Design the rear wall of a hand-sized plasma torch, through which its lead enters.

Measured from the lead's axis and the torch's rear face:
- The lead's gland has a PG21 thread (28.3 x 1.588), 10 long, and a flange 36.5 in diameter.
- In front lies the torch body, 38.2 wide: a channel open at the top, with 4 mm side walls and a solid floor from 13 to 28 mm below the axis.
- A folded cover slides over body and wall. Inside it is 38.5 wide, its roof is 21.2 above the axis, and its bends have a 1 mm radius.
- The cover's M3 screws enter from both sides, 13 below the axis and 5 from the rear face.
- The lead may be pulled with 100 N.
- The torch body is earthed metal and warm in use.
- 500 a year.

The gland's thread is 10 mm long, so the wall is 10 mm thick and tapped right through; no locknut is needed in the crowded channel. The outline follows the body, 38.2 x 49.2 mm, with 1 mm chamfers on the upper edges to clear the cover's bends.

The gland's flange reaches 18.25 mm from the axis and the plate only 19.1 mm, so no screw fits beside it. Two M5 screws therefore go low, 12.5 mm either side and 23 mm below the axis, into the body's solid floor. Their heads clear the flange by 3.7 mm.

A 100 N pull tilts the plate about its lower edge: 100 × 28/5 = 560 N, or 280 N a screw, which is little for M5.

M3 threads 6 mm deep in the sides take the cover. The plate is milled from 6061-T6 bar, light and easily tapped, and left bare so that its contact faces earth.

The model, in build123d:

```python
"""Torch rear plate."""

from build123d import *

SIDES = (1, -1)
CUT = Mode.SUBTRACT
CLEAR = {2: 2.1, 3: 3.4, 4: 4.5, 5: 5.5}
PG21 = 28.3  # DIN 40430 conduit thread
TORCH_W, TORCH_ABOVE, TORCH_BELOW, TORCH_EDGE = 40, 22, 28, 1
TORCH_COVER_T = 0.76
TORCH_COVER_PLAY = 0.14
BLOCK_X, BLOCK_TOP = TORCH_W / 2 - TORCH_COVER_T - TORCH_COVER_PLAY, TORCH_ABOVE - TORCH_COVER_T
TORCH_SCREW_Y, TORCH_SCREW_Z, TORCH_SCREW_DEPTH = -13, (5, 125), 6
REAR_PLATE_T = 10
REAR_SCREWS = [(s * 12.5, -23) for s in SIDES]


def facing(origin, way):
    """A place whose z points along way."""
    return Plane(origin, z_dir=way).location


def drill(d, start, way, depth, mode=CUT):
    """A hole, or a boss, from start along way."""
    with Locations(facing(start, way)):
        Cylinder(d / 2, depth, align=(Align.CENTER, Align.CENTER, Align.MIN), mode=mode)


def torch_section(z):
    """The outline of block and rear plate, inside the cover."""
    with BuildSketch(Plane.XY.offset(z)) as section:
        with Locations((0, -TORCH_BELOW)):
            Rectangle(2 * BLOCK_X, TORCH_BELOW + BLOCK_TOP, align=(Align.CENTER, Align.MIN))
        chamfer(section.vertices().group_by(Axis.Y)[-1], TORCH_EDGE)
    return section.sketch


with BuildPart() as plate:
    extrude(torch_section(0), REAR_PLATE_T)
    Hole(PG21 / 2)
    with Locations(*REAR_SCREWS):
        Hole(CLEAR[5] / 2)
    for s in SIDES:
        drill(3, (s * BLOCK_X, TORCH_SCREW_Y, TORCH_SCREW_Z[0]), (-s, 0, 0), TORCH_SCREW_DEPTH)

result = plate.part
```
